Every robot leaves with two identical plates that state payload, reach, supply voltage and serial number: one on the painted side of its cast base, one on the painted sheet cover of its cable room. That makes 400 a year. Both places are flat and offer a clear field of at least 90 × 55 mm. Neither wall may be drilled, because there are cables behind. The text must stay legible for the machine's life in a dusty hall where surfaces are wiped with a damp cloth. The plate carries no load, but sleeves and cloths brush past it.

With drilling ruled out, the plate is glued, so it needs no holes and the whole face is free for text. I cut it by laser from 0.8 mm sheet of 5052 aluminium. That does not rust under a damp cloth and takes lasting marking.

At 76 × 40 mm it sits inside the 90 × 55 field with 14 mm of length and 15 mm of height to spare, so it need not be placed exactly. The corners are rounded to 3 mm so that a cloth does not catch and lift them. One size serves both places, which leaves a single item to mark and stock.

The model, in CadQuery:

```python
"""Rating plate."""

import cadquery as cq

LABEL_L, LABEL_H, LABEL_T = 76, 40, 0.8

result = (
    cq.Workplane("XY")
    .box(LABEL_L, LABEL_H, LABEL_T, centered=(True, True, False))
    .edges("|Z")
    .fillet(3)
)
```
